Each of the three slag drawers under a laser cutting machine needs a front that closes the trough, carries the handle and stops the drawer when it is pushed home; that makes 600 a year. From the trough's front end, the drawer's middle and the floor: the trough is 490 mm wide and stands from 14 to 116 mm high; the handle, a 25 mm tube, meets the front at 205 mm each side, 66 mm up; the fixed guides end 50 mm behind, each with an edge 3 mm thick that begins 290 mm from the middle and stands from 75 to 110 mm high. The machine's side panels, 23 mm behind, end 145 mm above the floor, and the pull is 44 N, or 110 N with all the scrap in one drawer.

Without a stop the drawer would roll on under the side panels, which end above it. So the front is also the stop, all from one laser-cut and bent 2 mm DC01 blank.

It is a shallow pan, 570 x 112 mm, with flanges 25 mm deep on all four sides. They stiffen the face where the handle pulls with up to 110 N. The pan stands from 10 to 122 mm high, so the trough fits between its upper and lower flanges and is welded to its back. When shut, the flanges end level with the side panels' outer face.

From each side flange an ear runs on to 50 mm behind the trough's end and turns out to 299 mm from the middle. There it meets the guide's edge at 290 to 293 mm. The ears are 32 mm high and lie 29 mm of that on the edge. Two ears, one each side, stop the drawer square.

The part in build123d (millimetres):

```python
"""Drawer front. The origin lies on its outer face, in the drawer's middle and 66 above the floor; y points up and z back, so the trough's end is at z = 2."""

import math
from build123d import *

SIDES = (1, -1)  # right, left
SHEET = 2  # panels and covers
FRONT_W, FRONT_Z, FRONT_D = 570, (10, 122), 25
STOP_EAR_D, STOP_EAR_OUT, STOP_EAR_Z = 52, 14, (72, 104)  # an ear on each side of the front stops on its runner's end
UP = (0, 0, 1)
TO_RIGHT = (1, 0, 0)
BACK = (0, 1, 0)


def outline(points):
    """A flat face through corners (u, v) or (u, v, radius)."""
    spots, bends = [Vector(*p[:2]) for p in points], []
    for k, p in enumerate(points):
        at, radius = spots[k], p[2] if len(p) > 2 else 0
        before, after = (spots[k - 1] - at).normalized(), (spots[(k + 1) % len(spots)] - at).normalized()
        half = math.radians(before.get_angle(after)) / 2
        reach = radius / math.tan(half)
        crown = at + (before + after).normalized() * (radius / math.sin(half) - radius) if radius else None
        bends.append((at + before * reach, crown, at + after * reach))
    edges = []
    for (start, crown, end), following in zip(bends, bends[1:] + bends[:1]):
        if crown is not None:
            edges.append(Edge.make_three_point_arc(start, crown, end))
        if (following[0] - end).length > 0.001:
            edges.append(Edge.make_line(end, following[0]))
    return Face(Wire(edges))


def prism(axis, start, end, points, mode=Mode.ADD):
    """Extrudes an outline along X (points y, z), Y (x, z) or Z (x, y)."""
    plane, way = {"X": (Plane.YZ.offset(start), TO_RIGHT), "Y": (Plane.XZ.offset(-start), BACK), "Z": (Plane.XY.offset(start), UP)}[axis]
    extrude(plane * outline(points), amount=end - start, dir=way, mode=mode)


def handed(points, side):
    return [(side * p[0], *p[1:]) for p in points]


def folded(line, t=SHEET):
    """The section of bent sheet that lies to the left of this line. A third number is a bend's inside radius, else one thickness."""
    spots = [Vector(*p[:2]) for p in line]
    ways = [(b - a).normalized() for a, b in zip(spots, spots[1:])]
    near, far = [], []
    for p, at, before, after in zip(line, spots, ways[:1] + ways, ways + ways[-1:]):
        turn, inside = before.cross(after).Z, p[2] if len(p) > 2 else t
        across = at + Vector(UP).cross(before + after) * (t / (1 + before.dot(after)))
        radii = (0, 0) if abs(turn) < 0.001 else (inside + t, inside) if turn > 0 else (inside, inside + t)
        near.append((at.X, at.Y, radii[0]))
        far.append((across.X, across.Y, radii[1]))
    return near + far[::-1]


def about(size, middle=0):
    return middle - size / 2, middle + size / 2


def pan(w, h, depth, t=SHEET):
    """A sheet on z = 0 with four flanges folded up, the corners relieved."""
    for axis, span, length in (("X", h, w), ("Y", w, h)):
        prism(axis, *about(length - 4 * t - 1), folded([(-span / 2, depth), (-span / 2, 0), (span / 2, 0), (span / 2, depth)], t))


ear = folded([(FRONT_W / 2, FRONT_D), (FRONT_W / 2, STOP_EAR_D - SHEET), (FRONT_W / 2 + STOP_EAR_OUT, STOP_EAR_D - SHEET)])
with BuildPart() as part:
    pan(FRONT_W, FRONT_Z[1] - FRONT_Z[0], FRONT_D)
    for side in SIDES:
        prism("Y", *[z - sum(FRONT_Z) / 2 for z in STOP_EAR_Z], handed(ear, side))

result = part.part
```
